We need the upright wall that ties a survey drone's wing spar to its fuselage floor. Two go in each aircraft, 500 a year.

Measure aft from the front bulkhead and up from the floor's top face. The rear bulkhead is at 354 mm, and the wall runs from one to the other. The floor is 3 mm thick, with slots of 24.2 x 3.2 mm centred at 142.5 and 306.5 mm. The spar is a 16 mm tube that crosses at 136.5 mm, 19 mm up, and is bonded in. Reinforcing plates are glued to the inner face round it, from 121.5 to 151.5 mm. Circuit-board rails sit on the top edge, 32 mm up.

Wing leads cross at 97 to 111 mm, about 10 mm up, and at 168 mm, about 17 mm up. In a 3.8 g gust the spar lifts each wall with up to 100 N. It sits inside the skin, but may get damp. Every gram counts.

The wall is long, flat and lightly loaded, so I cut it by laser from 3 mm birch plywood. It needs no tool, takes epoxy well and weighs about 12 g. A thin epoxy varnish keeps damp out.

The plate is 354 x 32 mm. Two tabs, 24 mm long and 3 mm deep, drop into the floor's slots and end flush beneath it, which sets the wall's place while the glue cures. The spar's hole is 16.2 mm, leaving 0.1 mm all round for glue. At 100 N the spar presses on the wood with 100 / (16 x 3) = 2.1 MPa, even before the reinforcing plates help.

Five windows, 20 mm high with 6 mm corners, take out nearly half the area. They leave 4 mm below and 8 mm above, where the rails sit. The second and third windows pass the wing leads. Between them 38 mm stays solid, so the reinforcing plates have a full bed.

CAD program (build123d, mm):

```python
"""Side plate."""

from build123d import *

GLUE = 0.1
PLATE = 2.5
NOSE_SEAM = 281
TAIL_SEAM = 640
SPAR_Y = 420
SPAR_Z = 5
SPAR_D = 16
PLY = 3
TRAY_Z = -17
SIDE_TOP = 18
SIDE_TABS = (426, 590)
TAB = 24
TRAY_TOP = TRAY_Z + PLY
TRAY_Y = (NOSE_SEAM + PLATE, TAIL_SEAM - PLATE)
SIDE_WINDOWS = ((296, 336), (346, 402), (440, 492), (502, 550), (560, 624))
CUT = Mode.SUBTRACT


def corners(x, y):
    return [(x[0], y[0]), (x[1], y[0]), (x[1], y[1]), (x[0], y[1])]


def side_plate_outline():
    """A side plate in the flat: x runs aft, y up. The front bulkhead's rear face lies at x = 283.5, the floor's top face at y = -14."""
    with BuildSketch() as plate:
        Polygon(*corners(TRAY_Y, (TRAY_TOP, SIDE_TOP)), align=None)
        with Locations([(y, TRAY_TOP) for y in SIDE_TABS]):
            Rectangle(TAB, 2 * PLY)
        with Locations((SPAR_Y, SPAR_Z)):
            Circle(SPAR_D / 2 + GLUE, mode=CUT)
        for front, rear in SIDE_WINDOWS:
            with Locations(((front + rear) / 2, 0)):
                RectangleRounded(rear - front, 20, 6, mode=CUT)
    return plate.sketch


with BuildPart() as plate:
    extrude(side_plate_outline(), PLY)

result = plate.part
```
